- Cover for the pivot screw in the hub of a window handle.
- Datum: the hub's front face, depths inward.
- Recess in the hub: 16 mm across, 3 mm deep. Beyond that the bore goes on at 15.7 mm, so there is hardly a ledge to rest on.
- Screw head: domed, 9.5 mm across, its top at depth 1.75. It stands still while the hub turns 95° round it.
- The hub rides on a spring washer: a hard push toward the sash sinks it by up to 0.4 mm, where the lever lands on its base, and the screw does not follow.
- Pushed in by thumb; prised out to reach the screw.
- Must sit flush, since hands pass over it. Steam and cleaning agents; black.
- Quantity: 30,000 a year.

A hard plug would need a close bore, and the recess is in a coated casting. A soft one takes up the spread, so the cap is injection moulded in black TPE.

It is a shallow cup. The disc is 1 mm thick, which leaves 0.75 mm over the screw head, so the cap turns with the hub without rubbing, even while somebody pushes on the lever. A hard push sinks the hub by up to 0.4 mm; a 1.5 mm disc, with only 0.25 mm to spare, would then rub on the screw, which could lift the cap 0.15 mm proud. The 0.75 mm also covers the 0.6 mm that would press the spring washer flat. If someone presses hard on the cap itself, the disc lands on the screw and goes no further.

The skirt is 3 mm deep and 14 mm wide inside, well clear of the 9.5 mm head. Outside it is 16.4 mm, squeezed by 0.2 mm all round. A low bead near its end adds another 0.2 mm of grip, and below the bead the skirt tapers to 15.6 mm, so it starts into the recess by hand. It is round, so it goes in at any angle.

The part in FreeCAD (millimetres):

```python
"""Hub cap."""

import FreeCAD as App
import Part
from FreeCAD import Vector

PLUG_D, PLUG_T, PLUG_H, PLUG_SQUEEZE, PLUG_BARB = 16, 1, 3, 0.2, 0.4  # cap over the pivot screw

r, barb, skirt = PLUG_D / 2 + PLUG_SQUEEZE, PLUG_D / 2 + PLUG_BARB, PLUG_D / 2 - PLUG_T

points = [(0, 0), (0, -PLUG_T), (skirt, -PLUG_T), (skirt + 0.1, -PLUG_H), (r - 0.4, -PLUG_H),
          (barb, 1 - PLUG_H), (barb, 1.6 - PLUG_H), (r, 1.6 - PLUG_H), (r, 0), (0, 0)]
profile = Part.Face(Part.makePolygon([Vector(x, 0, z) for x, z in points]))

result = profile.revolve(Vector(0, 0, 0), Vector(0, 0, 1), 360)
Part.show(result)
```
